A robot's shoulder has a load-bearing core that needs a silver cover in two halves, split on the arm's middle plane. This half is the back of the left shoulder and the front of the right one.

Datum: where the upright arm axis crosses the level swing axis. "In" is towards the chest.

- The core's side face lies 20 mm from the split. It has two holes for 2.9 mm tapping screws: one 56 mm in, and one 23 mm out and 12 down.
- A servo fills 50 mm in to 15 out, 22 mm up and down, and 15 mm from the split. It needs air.
- Below it, a tube with screw heads reaches a radius of 28.2 mm. The turning upper arm begins 76.6 mm down.
- A 38 mm shaft flange enters from the chest side, where a fixed face lies 70 mm in.
- On the right shoulder the arm's lead, 5.4 x 1.8 mm, enters through this half, low on the chest side. On the left one it runs down inside this half, along the tube, and reaches a radius of 29.2 mm.
- 200 a year; indoors.

The cover carries only knocks, but it has a bend, a collar, bosses and openings in several directions. Sintered PA12 makes all of that without tools, and it is then painted silver.

The form is an L. A barrel 74 mm high runs from the chest and turns down into a round collar of 68 mm. Walls are 2 mm, and 2.6 at the collar, whose inside radius of 31.4 mm clears the tube's screw heads. At its neck, where it meets the leg, the collar thins to 1.4 mm and narrows to a radius of 29.6: that leaves 1.4 mm to the screw heads and 0.4 to the lead. The barrel ends 68 mm in, 2 mm before the fixed face, with a 42 mm opening for the flange. The collar stops 76 mm down, 0.6 mm above the turning arm.

Two posts of 9.4 mm reach in to the core's face. The screw heads sink into 6.2 mm bores and bear on 3 mm of nylon.

A window low on the chest side takes the lead. A slot of 18 x 4.6 mm vents the servo; it goes square through the wall. Beside the slot, a low stepped boss of 50 mm and two shallow panel lines shape the face.

CAD program (FreeCAD, mm):

```python
"""Shoulder shell b."""

import math
import FreeCAD as App
import Part
from FreeCAD import Vector

COVER_WALL = 2
HOUSING_END, HOUSING_HALF, HOUSING_TOP, HOUSING_DEPTH, HOUSING_BEND, HOUSING_EDGE = -68, 35, 37, 32, 42, 15
BEND_X, BEND_Z = HOUSING_HALF - HOUSING_BEND, HOUSING_TOP - HOUSING_BEND
COLLAR_D, COLLAR_Z, COLLAR_GROOVES, BOSS_AT = 68, (-76, -46), (-55, -64), (-6, 3)
VENT, VENT_AT = (18, 4.6), (29, 3)  # the slot beside the boss
SPINE_Z, SPINE_H, RIM_LINE_X, PANEL_LINE_Z = (-13, 15), 1, -62, -32  # the flat rib from the boss to the rim, and two panel lines
CORE_HALF = 20
HOUSING_SCREWS = [(-56, 0), (23, -12)]
X, Y, Z = Vector(1, 0, 0), Vector(0, 1, 0), Vector(0, 0, 1)


def outline(corners, origin, u, v):
    """A face from corners (u, v) or (u, v, radius), drawn from an origin along two directions."""
    points = [origin + u * c[0] + v * c[1] for c in corners]
    arcs, ends = [], []
    for i, c in enumerate(corners):
        p = points[i]
        if len(c) < 3:
            arcs.append(None)
            ends.append((p, p))
            continue
        a = (points[i - 1] - p).normalize()
        b = (points[(i + 1) % len(points)] - p).normalize()
        half = a.getAngle(b) / 2
        reach = c[2] / math.tan(half)
        start, end = p + a * reach, p + b * reach
        middle = p + (a + b).normalize() * (c[2] / math.sin(half) - c[2])
        arcs.append(Part.Arc(start, middle, end).toShape())
        ends.append((start, end))
    edges = []
    for i, arc in enumerate(arcs):
        if arc:
            edges.append(arc)
        edges.append(Part.LineSegment(ends[i][1], ends[(i + 1) % len(ends)][0]).toShape())
    return Part.Face(Part.Wire(edges))


def rectangle(u0, u1, v0, v1, r=0):
    return [(u, v, r) if r else (u, v) for u, v in ((u0, v0), (u1, v0), (u1, v1), (u0, v1))]


def extruded(corners, axis, start, end):
    """Corners, drawn in (y, z), (x, z) or (x, y), extruded along X, Y or Z from start to end."""
    u, v = (Y, Z) if axis == X else (X, Z) if axis == Y else (X, Y)
    return outline(corners, axis * start, u, v).extrude(axis * (end - start))


def revolved(profile, origin=Vector(0, 0, 0), radial=X, axis=Z, angle=360):
    """Revolves a closed profile of (radius, height) about an axis."""
    return outline(profile, origin, radial, axis).revolve(origin, axis, angle)


def rod(d, start, end, place):
    """A cylinder along Y at a place (x, z)."""
    return Part.makeCylinder(d / 2, end - start, Vector(place[0], start, place[1]), Y)


CLEAR = {2.9: 3.3}  # clearance holes


def housing_body(inset):
    """The shoulder's L: a barrel from the chest side, a quarter bend, and a leg down to the round collar."""
    half, top, depth, edge = HOUSING_HALF - inset, HOUSING_TOP - inset, HOUSING_DEPTH - inset, HOUSING_EDGE - inset
    bend = revolved([(0, -depth), (HOUSING_BEND - inset, -depth, edge), (HOUSING_BEND - inset, depth, edge), (0, depth)],
                    Vector(BEND_X, 0, BEND_Z), X, Y * -1, 90)
    barrel = extruded(rectangle(-depth, depth, -top, top, edge), X, HOUSING_END + inset, BEND_X)
    leg = extruded(rectangle(-half, half, -depth, depth, edge), Z, COLLAR_Z[1] + inset, BEND_Z)
    return bend.fuse([barrel, leg]).removeSplitter()


def vent_slot():
    """The vent goes square through the wall, at the rounded edge of the bend."""
    radial = Vector(VENT_AT[0] - BEND_X, 0, VENT_AT[1] - BEND_Z)
    ring = HOUSING_BEND - HOUSING_EDGE
    rise = math.sqrt(HOUSING_EDGE ** 2 - (radial.Length - ring) ** 2)
    point = Vector(VENT_AT[0], HOUSING_EDGE - HOUSING_DEPTH - rise, VENT_AT[1])
    centre = Vector(BEND_X, HOUSING_EDGE - HOUSING_DEPTH, BEND_Z) + radial * (ring / radial.Length)
    normal = (point - centre).normalize()
    u = normal.cross(X).normalize()
    length, width = VENT
    face = outline(rectangle(-length / 2, length / 2, -width / 2, width / 2, 2),
                   point - normal * (2 * COVER_WALL), u, normal.cross(u))
    return face.extrude(normal * (4 * COVER_WALL))


def make_shoulder_shell_a():
    """Front of the left shoulder, back of the right one."""
    r = COLLAR_D / 2
    grooves = [p for z in COLLAR_GROOVES[::-1] for p in ((r, z - 0.8), (r - 0.7, z), (r, z + 0.8))]
    shell = housing_body(0)
    groove_floor = housing_body(0.5)
    for line in (rectangle(RIM_LINE_X - 0.5, RIM_LINE_X + 0.5, -50, 50),
                 rectangle(-34, 50, PANEL_LINE_Z - 0.5, PANEL_LINE_Z + 0.5)):
        shell = shell.cut(extruded(line, Y, -40, 1).cut(groove_floor))

    spine = extruded(rectangle(RIM_LINE_X + 1, BOSS_AT[0], *SPINE_Z, 2), Y, -HOUSING_DEPTH - SPINE_H, 1 - HOUSING_DEPTH)
    collar = revolved([(0, COLLAR_Z[0]), (r - 1, COLLAR_Z[0]), (r, COLLAR_Z[0] + 1), *grooves,
                       (r, COLLAR_Z[1] - 3), (r - 3, COLLAR_Z[1]), (0, COLLAR_Z[1])])
    boss = revolved([(0, -8), (25, -8), (25, 2.5, 1.5), (17, 2.5), (16, 4.5), (14, 4.5), (13, 3), (10, 3), (6, 6.5, 6), (0, 6.5)],
                    Vector(BOSS_AT[0], -HOUSING_DEPTH, BOSS_AT[1]), X * -1, Y * -1)
    lug = extruded(rectangle(-47, -30, -74, -50, 2), Y, -9, 0)  # lug beside the collar
    for piece in (spine, collar, boss, lug):
        shell = shell.fuse(piece).removeSplitter()

    shell = shell.cut(housing_body(COVER_WALL))
    shell = shell.cut(revolved([(0, COLLAR_Z[0]), (r - 2.6, COLLAR_Z[0]), (r - 2.6, COLLAR_Z[1] - 4),
                                (r - 4.4, COLLAR_Z[1] - 1), (r - 4.4, COLLAR_Z[1] + 4), (0, COLLAR_Z[1] + 4)]))
    shell = shell.cut(Part.makeBox(130, 50, 140, Vector(-80, 0, -90)))

    for place, reach in zip(HOUSING_SCREWS, (HOUSING_DEPTH, HOUSING_DEPTH - 1.2)):
        shell = shell.fuse(rod(9.4, -reach + 0.5, -CORE_HALF, place)).removeSplitter()
    for place in HOUSING_SCREWS:
        shell = shell.cut(rod(CLEAR[2.9], -40, -CORE_HALF, place))
        shell = shell.cut(rod(6.2, -40, -CORE_HALF - 3, place))
    shell = shell.cut(Part.makeCylinder(42 / 2, COVER_WALL, Vector(HOUSING_END, 0, 0), X))
    window = extruded([(-54, -31), (-32, -31), (-32, -28), (-39, -18, 9), (-54, -18, 3)], Y, -40, -20)  # window for the arm's lead
    shell = shell.cut(window)
    return shell.cut(vent_slot()).removeSplitter()


def make_shoulder_shell_b():
    return make_shoulder_shell_a().mirror(Vector(0, 0, 0), Y)


result = make_shoulder_shell_b()
Part.show(result)
```
